The satellite receiver of a mapping drone needs a level seat high in the fuselage, behind a cross frame. Stations are mm behind the nose; heights are from the wing's chord plane.

- Receiver: 28 × 28 × 9, 14 g, centred at station 446 on the centre line, with its underside at height 16. It is stuck down.
- Cross frame: 3 thick, station 420 to 423. It has a slot 24.2 wide, open at the top, with its floor at height 14. This is the only support.
- Flight load: 4 g.
- Dry interior; 120 a year.

A 14 g receiver at 4 g weighs 0.55 N. It sits 23 mm behind the frame, so the root sees 13 N·mm. On a tab 24 mm wide and 2 mm thick that is 0.8 MPa, which plywood carries easily. I laser-cut the shelf from 2 mm plywood, and this thickness also brings its top from the slot's floor to height 16.

The tab is 3 mm long and fills the frame's thickness. Behind it the plate widens to 36 mm, so its shoulders butt against the frame, set the depth and add glue area.

From there it narrows to 30 mm at station 461, which leaves 1 mm round the receiver's rear end. It needs no holes, since the receiver is stuck down.

The part in FreeCAD (millimetres):

```python
"""Receiver shelf. y is minus the station; z = 0 is the shelf's underside, at height 14."""

import FreeCAD as App
import Part
from FreeCAD import Vector

PLY, RIB_PLY = 3, 2
REAR_FRAME = 420
TAB = 24
GNSS_SIZE, GNSS_AT = (28, 28, 9), 446


def both_sides(half_outline):
    """A plan outline from (half width, station) rows."""
    points = [Vector(-x, -s, 0) for x, s in half_outline] + [Vector(x, -s, 0) for x, s in half_outline[::-1]]
    return Part.Face(Part.makePolygon(points + points[:1]))


outline = both_sides([(TAB / 2, REAR_FRAME), (TAB / 2, REAR_FRAME + PLY), (18, REAR_FRAME + PLY), (15, GNSS_AT + GNSS_SIZE[1] / 2 + 1)])
shelf = outline.extrude(Vector(0, 0, RIB_PLY))

result = shelf
Part.show(result)
```
